Fixes a miniature guide rail under an aluminium drawer tray; six to a machine, so 9,000 a year.

- The rail is 6.5 mm high. Its holes are 3.5 mm, counterbored 6 mm wide and 3.5 mm deep from the running face.
- The tray is 8 mm thick with M3 threads right through. Nothing may stand out of its top.
- A ball block runs over the rail with almost no gap, so nothing may stand out of the running face either.
- With 30 N on the front of the open drawer, one screw is pulled by up to about 86 N.
- It is fitted and removed from the rail's side only, where the counterbore leaves no room round the head for a spanner.

A standard screw does this, and at 9,000 a year a cold-headed catalogue part is the cheapest way to get it: ISO 4762, M3 x 8.

The cylindrical head, 5.5 mm across and 3 mm high, fits the 6 mm counterbore and lies 0.5 mm below the running face. Its hexagon socket is driven from the end, so no room is needed at the sides. The socket is 2.5 mm across flats, the standard's size for M3, and takes a 2.5 mm key or driver bit. A 2 mm key is too small: it measures only 2.3 mm over its corners, and would spin in the socket.

Under the head the rail leaves 6.5 - 3.5 = 3 mm to clamp. A length of 8 mm puts 5 mm of thread into the tray, more than one and a half diameters, and ends 3 mm below its top.

The pull of 86 N on a core of about 5 mm² is under 20 MPa, so strength does not decide the size; the rail's holes do.

The model, in FreeCAD:

```python
"""Rail screw."""

import math
import FreeCAD as App
import Part
from FreeCAD import Vector

# ISO4762
d, length = 3, 8
head_d, head_h = 5.5, 3
socket_w = 2.5  # across flats

shank = Part.makeCylinder(d / 2, length, Vector(0, 0, -length))
head = Part.makeCylinder(head_d / 2, head_h)
rim = [e for e in head.Edges if abs(e.CenterOfMass.z - head_h) < 1e-6]
head = head.makeFillet(head_h * 0.1, rim)
screw = shank.fuse(head).removeSplitter()

# hexagon socket, socket_w / 2 from the axis to each flat
socket_r = socket_w / 2 / math.cos(math.radians(30))
corners = [Vector(socket_r * math.cos(math.radians(a)), socket_r * math.sin(math.radians(a)), head_h)
           for a in range(0, 360, 60)]
socket = Part.Face(Part.makePolygon(corners + corners[:1])).extrude(Vector(0, 0, -0.6 * head_h))

result = screw.cut(socket)
Part.show(result)
```
